In the nozzle of a water cannon a cone-shaped baffle sits in the mouth and spreads the stream into a ring. It has to be held from behind, in the middle of the flow, and that holder is your part.

Datum: the downstream face of the flow straightener, on the nozzle's axis. The straightener is aluminium, 20 mm thick, with an M12 thread right through. The baffle, also aluminium, is 22 mm thick with an M12 thread through it, and its rear face must stand 186 mm downstream of the datum; that distance sets the flow. The barrel between them is 60 to 65 mm in bore. Block as little of it as you can.

At 10 bar the water pulls the baffle outward; take the pressure on the full 65 mm bore. The water may be dirty or salty. Make 60 a year.

The pull is at most 1.0 MPa × 3,318 mm2 = 3.3 kN. The distance between the two faces matters most, so it is set by shoulders and not by how far the threads are turned in.

The stem is bright bar of stainless 304, 16 mm across, with both ends turned down to M12. The shoulders stand 186 mm apart, and straightener and baffle tighten against them. Beside each shoulder a 3 mm relief lets the thread run out, so that the faces meet squarely. These reliefs, 9.4 mm across, are the weakest places: 3,300 / 69 = 48 MPa, where 304 bears about 200.

At 16 mm the stem takes about 6% of the 65 mm bore and 7% of the 60. The threaded ends are 19 and 21 mm long, so each stops 1 mm inside its neighbour and nothing stands out into the flow. Both go in with a thread locker that also seals: it keeps the threads from working loose, and salt water out of them. Around the shoulders the water still wets both metals, and salt water will eat the aluminium there: flush the nozzle with fresh water after such use, and look there for pits.

CAD program (FreeCAD, mm):

```python
"""Baffle stem. z runs downstream along the nozzle's axis; the datum, the straightener's downstream face, lies at z = 214."""

import FreeCAD as App
import Part
from FreeCAD import Vector

NIPPLE_END = 190
BAFFLE_Z = 400
GASKET_T = 5
GASKET_SQUEEZE = 1
SPIDER_Z = NIPPLE_END + GASKET_T - GASKET_SQUEEZE
SPIDER_T = 20


def turned(points):
    """Revolves a profile, given as radius and z, about z."""
    corners = [Vector(r, 0, z) for r, z in points]
    profile = Part.Face(Part.makePolygon(corners + corners[:1]))
    return profile.revolve(Vector(0, 0, 0), Vector(0, 0, 1), 360)


def make_baffle_stem():
    start = SPIDER_Z + 1
    shoulder = SPIDER_Z + SPIDER_T
    end = BAFFLE_Z + 21
    chamfer = 0.8
    end_r = 12 / 2
    body_r = 16 / 2
    groove_r = 9.4 / 2
    return turned([
        (0, start),
        (end_r - chamfer, start),
        (end_r, start + chamfer),
        (end_r, shoulder - 3),
        (groove_r, shoulder - 3),
        (groove_r, shoulder),
        (body_r - chamfer, shoulder),
        (body_r, shoulder + chamfer),
        (body_r, BAFFLE_Z - chamfer),
        (body_r - chamfer, BAFFLE_Z),
        (groove_r, BAFFLE_Z),
        (groove_r, BAFFLE_Z + 3),
        (end_r, BAFFLE_Z + 3),
        (end_r, end - chamfer),
        (end_r - chamfer, end),
        (0, end),
    ])


result = make_baffle_stem()
Part.show(result)
```
